This leg stands at the front right of a welded stand and also houses the robot's electrical socket. With the floor as datum, it starts on a 50 mm square foot plate at 60 and ends under the deck at 652.

Rails 50 mm square meet its left face at 85 and 525 and its rear face at 85 and 627. Rivet nuts sit on the face centrelines: M8 (hole 11) in front at 175 and 463, M5 (hole 7) on the left at 215 and 440.

The socket goes in the right face at 622: body 21.6 mm, flange 33 mm square, four M3 rivet nuts (hole 5) on a 24 mm square. Its 8 mm cable runs down inside and leaves to the rear at 400 through a grommet for a 16 mm hole.

Expect up to 250 N of weight. Clean room, alcohol wiping, 40 a year.

A hollow leg can carry the cable, so I use 304 square tube, 50 × 50 × 2, sawn to 592 mm. The section matches the foot plate and rails. Its 4 mm corner radii leave 42 mm of flat face, enough for the 33 mm socket flange. The tube has about 370 mm² of metal, so 250 N is below 1 MPa and strength decides nothing.

The socket hole is 22 mm, giving the body 0.2 mm all round. The cable leaves through a 16 mm hole in the rear wall, 222 mm lower, so it can turn gently inside the tube. Every hole pierces one wall only. They lie on four different faces, and a drilling jig keeps the socket, panel and cover holes in register with the rest of the frame.

The part in CadQuery (millimetres):

```python
"""Front leg. The origin is in the middle of its lower end, 60 above the floor; x points right, y to the rear and z up."""

import cadquery as cq

BOTH = (-1, 1)

TUBE, TUBE_WALL, TUBE_R = 50, 2, 4
LEG_Z = 60  # where the tubes begin
DECK_Z, DECK_T = 660, 8
LEG_L = DECK_Z - DECK_T - LEG_Z
COVER_SCREW_Z, PANEL_SCREW_Z = (175, 463), (215, 440)
RIVET_NUT = {3: (5, 6.5, 9, 5.5), 5: (7, 10, 12, 8), 8: (11, 12, 17, 8)}  # hole, head, length, thread
SOCKET_Z = 622
SOCKET_D = 22
SOCKET_PITCH = 24
LEG_LEAD_Z, LEG_LEAD_D = 400, 16  # the socket's cable leaves the leg here

length = LEG_L

# Outer faces of the tube
left = cq.Workplane("YZ", origin=(-TUBE / 2, 0, 0))
right = cq.Workplane("YZ", origin=(TUBE / 2, 0, 0))
front = cq.Workplane("XZ", origin=(0, -TUBE / 2, 0))
rear = cq.Workplane("XZ", origin=(0, TUBE / 2, 0))

cover_nuts = front.pushPoints([(0, z - LEG_Z) for z in COVER_SCREW_Z]).circle(RIVET_NUT[8][0] / 2).extrude(-TUBE_WALL)
panel_nuts = left.pushPoints([(0, z - LEG_Z) for z in PANEL_SCREW_Z]).circle(RIVET_NUT[5][0] / 2).extrude(TUBE_WALL)
socket = right.center(0, SOCKET_Z - LEG_Z).circle(SOCKET_D / 2).extrude(-TUBE_WALL)
cable = rear.center(0, LEG_LEAD_Z - LEG_Z).circle(LEG_LEAD_D / 2).extrude(TUBE_WALL)
socket_nuts = (
    right.pushPoints([(a * SOCKET_PITCH / 2, SOCKET_Z - LEG_Z + b * SOCKET_PITCH / 2) for a in BOTH for b in BOTH])
    .circle(RIVET_NUT[3][0] / 2)
    .extrude(-TUBE_WALL)
)

bore = (
    cq.Workplane("XY")
    .rect(TUBE - 2 * TUBE_WALL, TUBE - 2 * TUBE_WALL)
    .extrude(length)
    .edges("|Z")
    .fillet(TUBE_R - TUBE_WALL)
)

tube = (
    cq.Workplane("XY")
    .rect(TUBE, TUBE)
    .extrude(length)
    .edges("|Z")
    .fillet(TUBE_R)
    .cut(bore)
    .cut(cover_nuts)
    .cut(panel_nuts)
    .cut(socket)
    .cut(cable)
    .cut(socket_nuts)
)

result = tube
```
